This link of a 10 kg welding robot joins its roll reducer to its bending wrist and houses both wrist motors. Measured from the wrist's cross axis, the reducer's face lies 404 mm behind, with a 110 mm pilot, eight M6 threads on 78 mm and a 6 mm pin 47 mm below the roll axis; a liner's flange, 58 mm across and 3 mm thick, lies on it. The wrist fills the space from 45.5 mm on the near side to 53 mm on the far side. The near side holds a reducer with a 72 mm spigot and a 93 mm flange, the far side an 85 × 10 mm bearing. Each side has its own belt drive, the far one with an intermediate shaft. The motors are 60 mm square and 96 mm long behind their mounting faces. A 28 mm cable tube runs along the roll axis. Nine M4 screws hold a cover over each side's belts, and four a belly cover under the motors. Peak torques are 160 N m in roll and 73 N m at the wrist. Spatter and dust surround it; 300 a year.

The wrist needs support on both sides and the cable needs the middle, so the link is a fork. Its prongs are trays open outward for the belts. I sand cast it in A356, round a core, since its weight hangs on every joint behind it.

The prongs stand 96 mm apart. A motor flanged at 54 mm on one side ends 42 mm across the centre, 6 mm short of the opposite prong. The motors lie 266 and 333 mm behind the wrist, 7 mm apart and 45 mm up, which clears the tube by 1 mm. Near the wrist the far prong steps back to 55.5 mm, so both sides clear it by 2.5 mm.

The root is 14 mm thick and takes the M6 screws from inside the fork. At peak roll torque each carries 160 / (8 × 0.039) = 513 N, which clamping friction holds.

Tray floors are cast 8.5 mm thick to feed the bosses, and milled to 6 mm only at the seats; where the far prong steps back, its floor is cast 6 mm thick.

CAD program (CadQuery, mm):

```python
"""Forearm."""

import math
import cadquery as cq

CLEARANCE = {4: 4.5, 6: 6.6}
M4_PITCH, M4_TAP_DRILL = 0.7, 3.3
LEAD_IN, EDGE_BREAK = 0.5, 0.4
STOCK = 2.5  # machining allowance on castings
DRAFT = 1.5
SLIDE, FLOAT = 0.02, 0.5  # play of a large bearing's outer ring in its H7 seat, and the room behind a ring that floats


def sign(side):
    return 1 if side[0] == "+" else -1


def spot(side, level, point=(0, 0)):
    u, v = point
    return {"X": (level, u, v), "Y": (u, level, v), "Z": (u, v, level)}[side[-1]]


def polar(radius, angle, centre=(0, 0)):
    return (centre[0] + radius * math.cos(math.radians(angle)), centre[1] + radius * math.sin(math.radians(angle)))


def ring(diameter, count, start=0):
    return [polar(diameter / 2, start + 360 * k / count) for k in range(count)]


def shifted(points, by):
    return [(u + by[0], v + by[1], *rest) for u, v, *rest in points]


def box(u0, u1, v0, v1):
    return [(u0, v0), (u1, v0), (u1, v1), (u0, v1)]


def rounded(corners, radius=0, grow=0):
    """The circles that round a polygon given anticlockwise; a corner may carry its own radius."""
    circles = []
    for k, (u, v, *own) in enumerate(corners):
        here = cq.Vector(u, v)
        come = (here - cq.Vector(*corners[k - 1][:2])).normalized()
        go = (cq.Vector(*corners[(k + 1) % len(corners)][:2]) - here).normalized()
        turn = 1 if come.cross(go).z > 0 else -1
        r = own[0] if own else radius
        r = turn * max(r + turn * grow, 1.5) if r else 0
        centre = here + cq.Vector(come.y + go.y, -come.x - go.x) * ((grow - r) / (1 + come.dot(go)))
        circles.append((centre.x, centre.y, r))
    return circles


FOREARM_LENGTH = 660
CENTRE = (0, 0)
THIN_BEARING_OUTSIDE, THIN_BEARING_WIDTH = 85, 10
ROLL_SEAT = 215
ROLL_OUTPUT = (110, 41)
ROLL_BORE = 50
ROLL_LINER_D = 58
PRONG = [(-358, 1, 26), (-190, -505, -480), (0, 0, 55), (-225, -418, 500), (-358, 56, 26)]
FORK_GAP, TRAY_FLOOR, PRONG_FACE, FOREARM_WALL = 48, 54, 78, 5  # half widths
TRAY_STOCK = 2.5  # the cast floor stands above the milled seats, thick enough to feed the bosses
TRAY_CAST = TRAY_FLOOR + TRAY_STOCK
ROOT_SEAT = ROLL_SEAT + ROLL_OUTPUT[1] - FOREARM_LENGTH
ROOT_REAR, ROOT_INSIDE, ROOT_R = ROOT_SEAT - 3, -390, 73
ROOT_BORE, ROOT_PAD_D = 54, 89  # the heads of the roll reducer's screws bear on a pad, which is faced from behind through the bore
CHIN, CHIN_HALF = [(-395, -56), (-382, -56), (-322, -20), (-395, -20)], 60
CHIN_RIB = [(-388, -41, 6), (-350, -38, 3)]
ROOF_END, ROOF_CORNER, ROOF_UNDER = -208, 22, 77
ROOF_PAD, ROOF_PAD_TOP = [(-236, -18, 6), (-236, 18, 6)], 87
FORK_RELIEF = (-85, 55.5)  # where the far prong steps back from the wrist, and to what half width
COVER_PATTERN = [(-212, 76), (-114, 65), (-26, 53), (-378, 27), (-320, -19), (-230, -19), (-128, -23), (-44, -40)]
COVER_SCREWS = {"-Y": [(-320, 76), *COVER_PATTERN], "+Y": [(-282, 76), *COVER_PATTERN]}
COVER_GRIP, COVER_SCREW_LENGTH = 5, 12
BELLY_PAD_D, BELLY_SEAT = 16, FORK_GAP - 1.5  # pads carry the belly cover, and leave room for its seal
BELLY_SCREWS, BELLY_HEAD = [(-342, -11), (-252, -11)], BELLY_SEAT + 6
ROLL_OUTPUT_SCREWS = ring(78, 8, 22.5)
ROLL_DOWEL = (0, -47)
WRIST_MOTORS = {"-Y": (-266, 45), "+Y": (-333, 45)}  # the near belt drive bends the wrist, the far one turns the tool flange
WRIST_PLATE_SCREWS = [(-20, -41), (20, -41), (39, 5)]
BEND_SEAT = -58
BEND_FLANGE_D = 93
BEND_SPIGOT_D = 72
BEND_CASE_SCREWS = ring(82, 8, 22.5)
IDLER_AT = (-202, 25)
IDLER_PLATE = [(-56, -30), (-42, -34), (56, -22), (56, 22), (-14, 14), (-56, -16)]
IDLER_PLATE_SCREWS = shifted([(-46, -24), (47, -14), (47, 13)], IDLER_AT)
TRUNNION_BEARING_LEVEL = 58
PRONG_BOSSES = {"-Y": BEND_SEAT - 3, "+Y": TRUNNION_BEARING_LEVEL + THIN_BEARING_WIDTH + 1}  # as cast


def across(axis, level):
    """The workplane square to an axis."""
    return cq.Workplane({"X": "YZ", "Y": "XZ", "Z": "XY"}[axis[-1]], origin=spot(axis, level))


def travel(axis, start, end):
    """The extrusion from one level to another; the XZ plane faces -y."""
    return start - end if axis[-1] == "Y" else end - start


def tangents(circles):
    """For each circle, the outward normal of the straight that leaves it for the next."""
    normals = []
    for (u0, v0, r0), (u1, v1, r1) in zip(circles, [*circles[1:], circles[0]]):
        run = cq.Vector(u1 - u0, v1 - v0)
        lean = (r0 - r1) / run.Length
        normals.append(run.normalized() * lean + cq.Vector(run.y, -run.x).normalized() * math.sqrt(1 - lean**2))
    return normals


def wrap(plane, circles, grow=0):
    """An outline drawn tight round circles (u, v, r), anticlockwise; a negative r is a hollow, no r a corner."""
    circles = [(u, v, (r[0] if r else 0) + grow) for u, v, *r in circles]
    if len(circles) == 1:
        u, v, r = circles[0]
        return plane.moveTo(u, v).circle(r)
    normals = tangents(circles)
    u, v, r = circles[0]
    path = plane.moveTo(u + normals[-1].x * r, v + normals[-1].y * r)
    for k, (u, v, r) in enumerate(circles):
        come, go, (u1, v1, r1) = normals[k - 1], normals[k], circles[(k + 1) % len(circles)]
        if r:
            sweep = math.degrees(math.atan2(come.cross(go).z, come.dot(go))) % math.copysign(360, r)
            middle = math.degrees(math.atan2(come.y, come.x)) + sweep / 2
            path = path.threePointArc(polar(r, middle, (u, v)), (u + go.x * r, v + go.y * r))
        path = path.lineTo(u1 + go.x * r1, v1 + go.y * r1)
    return path.close()


def disc(diameter, centre=CENTRE):
    return [(*centre, diameter / 2)]


def prism(circles, axis, start, end, draft=0, grow=0):
    """Extrudes an outline along an axis from one level to another."""
    return wrap(across(axis, start), circles, grow).extrude(travel(axis, start, end), taper=draft)


def cylinders(points, diameter, axis, start, end):
    return across(axis, start).pushPoints(points).circle(diameter / 2).extrude(travel(axis, start, end))


def both_ways(circles, reach, draft=DRAFT, grow=0):
    """Extrudes along y, with draft, from the parting at y = 0."""
    return prism(circles, "Y", 0, -reach, draft, grow).mirror("XZ", union=True)


def spin(profile, side="+Z", centre=CENTRE):
    """Revolves a profile of (radius, level[, corner radius]) about an axis through a centre."""
    section = cq.Workplane({"X": "YX", "Y": "XY", "Z": "XZ"}[side[-1]], origin=spot(side, 0, centre))
    return wrap(section, rounded(profile)).revolve(360, (0, 0), (0, 1))


def facing(side, level, circles, height=STOCK + 1, grow=0):
    """A flat, milled inside an outline of circles, from "height" above its level."""
    return prism(circles, side, level, level + sign(side) * height, grow=grow)


def bore(side, centre, d, mouth, floor, lead=LEAD_IN, tip=0):
    """A round seat from its mouth to its floor, with a lead-in; "tip" is the depth of the drill's cone."""
    out, r = sign(side), d / 2
    rim = [(r, mouth - out * lead), (r + lead, mouth)] if lead else [(r, mouth)]
    return spin([(0, floor - out * tip), (r, floor), *rim, (0, mouth)], side, centre)


def holes(side, level, points, d, depth):
    """Holes drilled from a side."""
    return cylinders(points, d, side, level, level - sign(side) * depth)


def reamed(side, level, point, d, depth, lead=0):
    """A reamed hole that keeps the drill's cone."""
    return bore(side, point, d, level, level - sign(side) * depth, lead, 0.3 * d)


def forearm_skin():
    part = both_ways(PRONG, PRONG_FACE + STOCK, 1.2, 1.7)
    rear = ROOT_REAR - STOCK - 0.5
    part = part.union(spin([(0, rear), (ROOT_R, rear), (ROOT_R, -386, 8), (50, -356), (0, -356)], "X"))
    for out in (-1, 1):
        part = part.cut(prism([(rear, 0), (rear + 1.5, out * 80), (rear, out * 80)], "Z", -80, 80))
    part = part.union(both_ways(rounded(CHIN, 5), CHIN_HALF))
    return part.union(both_ways(CHIN_RIB, CHIN_HALF + 6, 1.2, 1.5))


def fork_room():
    """The gap of the fork, the motor room and the motors' windows."""
    part = prism(rounded([(ROOT_INSIDE, -95), (80, -95), (80, ROOF_UNDER), (-362, ROOF_UNDER, 14), (ROOT_INSIDE, 46, 8)]), "Y", -FORK_GAP, FORK_GAP)
    part = part.union(prism(rounded([(ROOF_END, -FORK_GAP, ROOF_CORNER), (80, -FORK_GAP), (80, FORK_GAP), (ROOF_END, FORK_GAP, ROOF_CORNER)]), "Z", ROOF_UNDER, 100))
    step, back = FORK_RELIEF
    part = part.union(prism(rounded([(step - 3, FORK_GAP - 1), (80, FORK_GAP - 1), (80, back), (step, back, 4)]), "Z", -95, 100))
    for out in (-1, 1):
        part = part.cut(cylinders(BELLY_SCREWS, BELLY_PAD_D, "Y", out * (FORK_GAP + 1), out * BELLY_SEAT))
    for side, at in WRIST_MOTORS.items():
        part = part.union(prism(rounded(shifted(box(-33, 33, -32, 31), at), 5), "Y", sign(side) * (FORK_GAP - 1), sign(side) * (TRAY_CAST + 1)))
    part = part.cut(prism(disc(ROOT_PAD_D), "X", ROOT_INSIDE, ROOT_INSIDE + STOCK, DRAFT))
    part = part.union(prism(disc(ROLL_BORE), "X", ROOT_REAR - 5, ROOT_INSIDE + STOCK + 1))
    return part.union(prism(disc(BEND_SPIGOT_D - 2 * STOCK), "Y", -PRONG_FACE, PRONG_FACE))


def tray_room(side):
    """The open tray of a prong, less the cover's bosses and the seat at its tip."""
    out = sign(side)
    part = prism(PRONG, "Y", out * TRAY_CAST, out * (PRONG_FACE + 5), grow=-FOREARM_WALL + 0.5)
    part = part.cut(cylinders(COVER_SCREWS[side], 11, "Y", out * TRAY_FLOOR, out * (PRONG_FACE + 5)))
    part = part.cut(prism(disc(104), "Y", out * TRAY_FLOOR, PRONG_BOSSES[side]))
    for x, z in COVER_SCREWS[side]:
        if math.hypot(x, z) < 70:  # the seat feeds the two bosses beside it
            part = part.cut(prism([(x, z, 5), (0.8 * x, 0.8 * z, 5)], "Y", out * TRAY_FLOOR, PRONG_BOSSES[side]))
    if out > 0:
        part = part.cut(prism(box(FORK_RELIEF[0] - 9, 0, -80, 80), "Y", TRAY_FLOOR, FORK_RELIEF[1] + 6))
    return part


def forearm_casting():
    part = forearm_skin().union(prism(ROOF_PAD, "Z", ROOF_UNDER + 1, ROOF_PAD_TOP, 5))
    return part.cut(fork_room()).cut(tray_room("-Y")).cut(tray_room("+Y"))


def tray_cuts(side):
    out, at = sign(side), WRIST_MOTORS[side]
    run_out = math.ceil(4 * M4_PITCH) / 2
    thread = COVER_SCREW_LENGTH - COVER_GRIP + run_out
    return [
        facing(side, out * PRONG_FACE, PRONG, grow=12),
        facing(side, out * TRAY_FLOOR, rounded(shifted([(-34, -54), (34, -54), (34, -14), (50, -6), (50, 16), (34, 24), (34, 31), (-34, 31)], at), 5.5), TRAY_STOCK + 0.5),
        holes(side, out * PRONG_FACE, COVER_SCREWS[side], 4, thread),
        holes(side, out * PRONG_FACE, COVER_SCREWS[side], M4_TAP_DRILL, thread + run_out),
        holes(side, out * TRAY_FLOOR, shifted(WRIST_PLATE_SCREWS, at), 4, TRAY_FLOOR - FORK_GAP),
        holes(side, out * TRAY_CAST, BELLY_SCREWS, CLEARANCE[4], TRAY_CAST - BELLY_SEAT),
        holes(side, out * TRAY_CAST, BELLY_SCREWS, 9, TRAY_CAST - BELLY_HEAD),
    ]


FOREARM_NEAR = [
    *tray_cuts("-Y"),
    facing("-Y", BEND_SEAT, disc(BEND_FLANGE_D + 3)),
    bore("-Y", CENTRE, BEND_SPIGOT_D, BEND_SEAT, -FORK_GAP + 1),
    holes("-Y", BEND_SEAT, BEND_CASE_SCREWS, 5, -BEND_SEAT - FORK_GAP),
]
FOREARM_FAR = [
    *tray_cuts("+Y"),
    facing("+Y", TRAY_FLOOR, rounded(shifted(IDLER_PLATE, IDLER_AT), 4, 2.5), TRAY_STOCK + 0.5),
    bore("+Y", CENTRE, THIN_BEARING_OUTSIDE + SLIDE, PRONG_BOSSES["+Y"], TRUNNION_BEARING_LEVEL - FLOAT),
    bore("+Y", CENTRE, THIN_BEARING_OUTSIDE - 6, TRUNNION_BEARING_LEVEL - FLOAT, FORK_RELIEF[1] - 1, 0),
    holes("+Y", TRAY_FLOOR, IDLER_PLATE_SCREWS, 4, TRAY_FLOOR - FORK_GAP),
]
FOREARM_ROOT = [
    facing("-X", ROOT_REAR, disc(180), STOCK + 1.5),
    bore("-X", CENTRE, ROLL_OUTPUT[0], ROOT_REAR, ROOT_SEAT),
    bore("-X", CENTRE, ROLL_LINER_D, ROOT_SEAT, ROOT_SEAT + 3),
    holes("-X", ROOT_SEAT, ROLL_OUTPUT_SCREWS, CLEARANCE[6], ROOT_INSIDE - ROOT_SEAT),
    bore("-X", CENTRE, ROOT_BORE, ROOT_SEAT, ROOT_INSIDE + STOCK + 1, 0),
    facing("+X", ROOT_INSIDE, disc(ROOT_PAD_D + 1)),
]
FOREARM_DRILLED = [
    reamed("-X", ROOT_SEAT, ROLL_DOWEL, 6, 7),
    reamed("+Z", ROOT_R, (-400, 0), 4, 6, EDGE_BREAK),  # for the roll axis
    reamed("-Z", -55.5, (0, 63), 4, 6, EDGE_BREAK),  # for the wrist's bend
]

part = forearm_casting()
for tool in [*FOREARM_NEAR, *FOREARM_FAR, *FOREARM_ROOT, *FOREARM_DRILLED]:
    part = part.cut(tool)

result = part
```
